- Knuckle between upper arm and forearm of a toy robot. A child bends the elbow, and it must stay where it is put.
- Datum: the elbow's axis, with the arm hanging straight.
- Forearm, in two screwed halves: a slot 16.7 mm wide at the seam, which its draft narrows to 16.4 mm at the front, and 5.25 mm bores in its side walls, 14 to 16 mm from the middle. It bends 0 to 80°, and its stops expect flat faces 7.5 mm in front of and behind the axis.
- Rubber rings, 5 mm bore and 1.5 mm cord, are squeezed by the forearm 9.2 mm either side, in round pockets 7.4 mm wide that open toward the link.
- Upper arm, also in halves: a mouth 16.2 mm wide and 15.2 mm from front to back. Above it is a gap from 18.5 to 20.9 mm over the axis, open up to 17 mm to front and back, less at its lower corners.
- Load: a 20 N tug along the arm. 200,000 a year.

Both neighbours close round it in halves, so the link can be one piece with everything that holds it moulded on. Black ABS is stiff enough, and a mould parted at mid-width forms both sides alike.

The body is a rounded knuckle 16 mm wide, with flat flanks 7.5 mm from the axis for the stops. At the top a 2 mm flange spreads to 10.5 mm front and back. The upper arm traps it, and it cannot pull through the mouth.

Two trunnions, about 5 mm thick, reach 15.4 mm out and carry the rubber rings. A tug of 20 N puts 10 N on each, about 7 mm from the cheek. That is roughly 6 MPa.

A solid knuckle would sink as it cools. I core it from both sides down to a 2 mm web and a 1.8 mm rim, and the trunnions are hollow too. Their hubs stand 0.2 mm proud, but their 7.2 mm faces lie opposite the rings' pockets and can touch only rubber. They don't keep the link off the forearm: after 0.2 to 0.3 mm of side play the neck's sides rub on the edges of the slot.

The model, in build123d:

```python
"""Elbow link. Black knuckle between upper arm and forearm; z is the elbow's axis."""

import math
from build123d import *

def tan(degrees):
    return math.tan(math.radians(degrees))


def rect(u0, u1, v0, v1, r=0):
    (u0, u1), (v0, v1) = sorted((u0, u1)), sorted((v0, v1))
    return [(u0, v0, r), (u1, v0, r), (u1, v1, r), (u0, v1, r)]


RIB_DRAFT = 0.6
LINK_HALF = 8
LINK_NECK = 7.5
LINK_FLANGE = (18.7, 20.7)
LINK_FLANGE_END = 10.5
TRUNNION_D = 5
TOP = Plane.XY                                       # across x, y; height z


def inset(corners, by):
    """An outline of corners (u, v, radius), anticlockwise, moved inward."""
    out = []
    for a, b, c in zip(corners[-1:] + corners, corners, corners[1:] + corners):
        p, q = (Vector(b[:2]) - Vector(a[:2])).normalized(), (Vector(c[:2]) - Vector(b[:2])).normalized()
        moved = Vector(b[:2]) + Vector(-p.Y - q.Y, p.X + q.X) * (by / (1 + p.dot(q)))
        out.append((moved.X, moved.Y, b[2] and max(b[2] - math.copysign(1, p.cross(q).Z) * by, 0.2)))
    return out


def outline(corners, height=0):
    """The closed wire through corners (u, v, radius)."""
    ends, edges = [], []
    for a, b, c in zip(corners[-1:] + corners, corners, corners[1:] + corners):
        at = Vector(*b[:2], height)
        p, q = (Vector(*a[:2], height) - at).normalized(), (Vector(*c[:2], height) - at).normalized()
        half = math.acos(p.dot(q)) / 2
        ends.append((at + p * (b[2] / math.tan(half)), at + (p + q).normalized() * (b[2] / math.sin(half) - b[2]), at + q * (b[2] / math.tan(half))))
    for corner, arc, following in zip(corners, ends, ends[1:] + ends):
        if corner[2]:
            edges.append(Edge.make_three_point_arc(*arc))
        edges.append(Edge.make_line(arc[2], following[0]))
    return Wire(edges)


def slab(plane, corners, h0, h1, draft=1.0, edge=0):
    """An outline, true to size at height h0, drawn to h1 while it leans in by the draft; the far edge may be rounded."""
    if draft:
        solid = Solid.make_loft([outline(corners, h0), outline(inset(corners, abs(h1 - h0) * tan(draft)), h1)], ruled=True)
    else:
        solid = Solid.extrude(Face(outline(corners, h0)), (0, 0, h1 - h0))
    if edge:
        solid = solid.fillet(edge, solid.edges().filter_by_position(Axis.Z, h1 - 0.01, h1 + 0.01))
    return plane * solid


def turned(plane, at, profile):
    """A solid of revolution from corners (radius, height[, rounding]) about the plane's normal through at."""
    face = Face(Plane.XZ * outline([(*p, 0)[:3] for p in profile]))
    return plane * Pos(*at) * Rot(0, 0, 37) * Solid.revolve(face, 360, Axis.Z)


def peg(plane, at, d, h0, h1, draft=1.0, edge=0):
    """A round post of diameter d at h0 that leans in toward h1."""
    return turned(plane, at, [(0, h0), (d / 2, h0), (d / 2 - abs(h1 - h0) * tan(draft), h1, edge), (0, h1)])


def pin_hole(plane, at, d, h0, h1):
    """A cored hole of diameter d at its mouth, h0."""
    return peg(plane, at, d, h0, h1, RIB_DRAFT)


def cut(*solids):
    add(list(solids), mode=Mode.SUBTRACT)


def hollow(room, *standing):
    """Takes out the room, but for the bosses and ribs that stand in it."""
    add((room.cut(*standing) if standing else room).solids(), mode=Mode.SUBTRACT)


def rounded(shape, radius, where):
    """The shape with those of its sharp edges rounded for whose middle `where` holds."""
    solids = []
    for solid in shape.solids():
        faces = {}
        for face in solid.faces():
            for edge in face.edges():
                faces.setdefault(edge, []).append(face)
        sharp = [e for e, pair in faces.items() if len(pair) == 2 and where(at := e @ 0.5) and pair[0].normal_at(at).get_angle(pair[1].normal_at(at)) > 30]
        solids.append(solid.fillet(radius, sharp) if sharp else solid)
    return Part(solids)


shape = [(-9.3, -9.3, 9), (9.3, -9.3, 9), (9.3, 2.5, 6), (LINK_NECK, 5.8, 2), (LINK_NECK, LINK_FLANGE[1], 0), (-LINK_NECK, LINK_FLANGE[1], 0), (-LINK_NECK, 5.8, 2), (-9.3, 2.5, 6)]
with BuildPart() as link:
    add([slab(TOP, shape, 0, LINK_HALF, RIB_DRAFT), slab(TOP, rect(-LINK_FLANGE_END, LINK_FLANGE_END, *LINK_FLANGE), 0, LINK_HALF, RIB_DRAFT)])
    hub = peg(TOP, (0, 0), 7.4, 0.5, LINK_HALF + 0.2, RIB_DRAFT)
    hollow(rounded(slab(TOP, inset(shape, 1.8), LINK_HALF, 1, RIB_DRAFT) - hub, 0.9, lambda p: p.Z < LINK_HALF - 1))
    add([hub, peg(TOP, (0, 0), TRUNNION_D + 0.1, LINK_HALF, 15.4, RIB_DRAFT)])
    cut(pin_hole(TOP, (0, 0), 2.6, 15.5, 1))
    mirror(about=Plane.XY)

result = link.part
```
